A plate that carries a drone's hose hangs below its sloping belly, and at its rear pair of mounts the gap has to be kept at 11.5 mm. Above is a moulded boss 8.2 mm across with a 4 mm brass M3 insert flush in its face; below is the flat top of the plate, and an M3 screw runs through from underneath. If the hose snags, each of these screws is pulled with 144 N. The mount sits in water spray, and 2,000 pieces are needed a year.

The joint stays tight only if something stiff fills the gap, so that the screw can be preloaded against it. A plastic sleeve would relax and let the plate rattle, so this is a plain aluminium tube.

It is 8 mm outside, just inside the 8.2 mm boss, which gives the nylon nearly the widest bearing it can offer: about 38 mm² around the insert. The bore is 3.4 mm and clears the M3 screw. The length is the gap itself, 11.5 mm, with both ends square.

That makes it a quick part for a bar lathe, drilled and parted off, then tumbled to clear the burrs. It is 6061-T6, anodised because it lives in spray. Both ends are alike, so it can't be fitted the wrong way up.

The part in FreeCAD (millimetres):

```python
"""Short spacer."""

import FreeCAD as App
import Part
from FreeCAD import Vector

KIT_MOUNTS = {"short": (48, 11.5), "long": (100, 22.5)}

outside = 8
inside = 3.4
length = KIT_MOUNTS["short"][1]

result = Part.makeCylinder(outside / 2, length).cut(Part.makeCylinder(inside / 2, length))
Part.show(result)
```
